This block joins a drone's folding arm to its frame. The frame is two 2 mm decks whose inner faces are 50 mm apart, and the block sits between them. 120 a year.

Datum: the arm's axis, midway between the decks, at the outer face where the fold's fixed half seats. That half has a boss 50 mm across, four M5 screws on a 37 mm circle and two 4 mm dowels on the same circle, opposite each other. The dowels' line leans 12° from vertical, its top to the right when you look outward, and the screws sit at 45° to it.

Each deck has M4 clearance holes 29 and 51 mm behind the face, 19 mm to either side, and 4 mm dowel holes 40 mm behind it, also at ±19. The right one, when you look outward, is a slot 5 mm long across the arm, so that both dowels go in and both take the push and pull along the arm.

The arm's leads run along the axis and need a 24 mm way through, then turn off between the decks. The rotor lifts with 220 N, 558 mm outside the face. Keep it light.

The thrust gives 220 N x 0.598 m = 132 N m at the middle of the deck joints. Over 50 mm that is a 2.6 kN push on one deck and pull on the other. So metal belongs at the top, at the bottom and at the face, and the middle can go.

The block is 58 x 52 x 50 mm of 7075-T6. An 18 mm head takes the 12 mm deep M5 threads and the dowels. Behind it, two 8 mm jaws lie against the decks. A 28 mm notch splits each jaw into two prongs, which saves weight. After their 24 mm bore the leads leave through the 34 mm gap between the jaws.

Each jaw has four M4 threads and two 4 mm dowels. If the dowels took the whole 2.6 kN, they would see about 105 MPa in shear.

The pocket and notch have 4 mm corner radii, and with the face it mills in three set-ups; the jaws are then tapped and reamed in a jig.

The part in CadQuery (millimetres):

```python
"""Left root block."""

import cadquery as cq

SIDES = (1, -1)
PIN_LEAN = 12  # the fold's pin leans so that the folded arms cross, and the fold's screws and dowels lean with it
DECK_GAP = 50
BLOCK_FACE, BLOCK_L, BLOCK_W, BLOCK_HEAD, BLOCK_JAW, BLOCK_NOTCH, BLOCK_R = 242, 58, 52, 18, 8, 28, 4
BLOCK_SCREWS = [(r, s * 19) for r in (191, 213) for s in SIDES]
PEG_D = 4
PEG_HOLE = 8
BLOCK_PEGS = [(202, s * 19) for s in SIDES]
HINGE_BORE = 24
FORK_PCD = 37

roll = PIN_LEAN

body = cq.Workplane("XY").box(BLOCK_L, BLOCK_W, DECK_GAP).translate((-BLOCK_L / 2, 0, 0))
slot = (
    cq.Workplane("XY")
    .box(BLOCK_L, BLOCK_W, DECK_GAP - 2 * BLOCK_JAW)
    .edges("|Y")
    .fillet(BLOCK_R)
    .translate((-BLOCK_HEAD - BLOCK_L / 2, 0, 0))
)
notch = (
    cq.Workplane("XY")
    .box(BLOCK_L, BLOCK_NOTCH, DECK_GAP)
    .edges("|Z")
    .fillet(BLOCK_R)
    .translate((-BLOCK_HEAD - BLOCK_L / 2, 0, 0))
)
bore = cq.Workplane("YZ").circle(HINGE_BORE / 2).extrude(-(BLOCK_HEAD + 1))
screws = (
    cq.Workplane("XY")
    .pushPoints([(r - BLOCK_FACE, y) for r, y in BLOCK_SCREWS])
    .circle(2)
    .extrude(DECK_GAP / 2, both=True)
)
pegs = (
    cq.Workplane("XY")
    .pushPoints([(r - BLOCK_FACE, y) for r, y in BLOCK_PEGS])
    .circle(PEG_D / 2)
    .extrude(DECK_GAP / 2, both=True)
)
body = body.cut(slot).cut(notch).cut(bore).cut(screws).cut(pegs)

# M5 threads with their tap drill's run-on, then the dowel holes, turned by the fold's lean
result = (
    body.copyWorkplane(cq.Workplane("YZ").transformed(rotate=(0, 0, roll)))
    .polarArray(FORK_PCD / 2, 45, 360, 4)
    .hole(5, 12)
    .polarArray(FORK_PCD / 2, 45, 360, 4)
    .hole(5 - 0.8, 12 + 2 * 0.8)
    .polarArray(FORK_PCD / 2, 90, 360, 2)
    .hole(PEG_D, PEG_HOLE)
    .polarArray(FORK_PCD / 2, 90, 360, 2)
    .hole(PEG_D - 0.2, PEG_HOLE + 2)
)
```
